- Lines the tube of a 12 kV expulsion fuse. When the fuse link melts, this part must give off gas that blows the arc out, at up to 6.3 kA.
- Outer tube: glass-epoxy, 20 mm inside and 305 mm long, open at both ends. It takes the gas pressure. The liner must not shift in it, and no glass-epoxy may face the arc.
- Fuse link: threaded through by hand. Its widest part is a sheath 7 mm across and 54 mm long, at mid-length.
- Link tails: bare stranded wire, 2.1 mm across, pulled taut and bent over the edge at each mouth.
- A worker renews the link on site, so the bore must serve more than once.
- Outdoor air, -30 to +40 °C.
- 20,000 a year.

The arc itself has to make the gas, so the wall facing it is vulcanised fibre, which gives off gas when heated. Glass-epoxy outside it holds the pressure.

- **Bore:** 13 mm. Round the 7 mm sheath that leaves 94 mm² for gas to escape, and the link threads through easily. Whether it clears 6.3 kA has to be tested.
- **Wall:** 3.3 mm. Each arc burns some of it away, so there must be fibre left for the next link.
- **Length:** 305 mm, the whole tube, so that the arc never meets glass-epoxy.
- **Outside:** 19.6 mm, which leaves 0.2 mm all round for the adhesive that bonds it in.
- **Mouths:** chamfered 0.8 mm inside, because the taut tails bend there and a sharp edge would cut their strands.

Paper is soaked in zinc chloride, which gels its fibres together, wound on a mandrel, washed free of the salt and dried. It shrinks as it dries, so the mandrel is made larger to suit. No long hole has to be drilled, and the outside is ground to 19.6 mm.

The part in CadQuery (millimetres):

```python
"""Arc liner."""

import cadquery as cq

MOUTH_CHAMFER = 0.8
TUBE_L = 305
LINER_D = 20
BORE = 13
GLUE_GAP = 0.2

result = (
    cq.Workplane("YZ")
    .workplane(offset=-TUBE_L / 2)
    .circle(LINER_D / 2 - GLUE_GAP)
    .circle(BORE / 2)
    .extrude(TUBE_L)
    .edges("%CIRCLE")
    .edges(cq.selectors.RadiusNthSelector(0))
    .chamfer(MOUTH_CHAMFER)
)
```
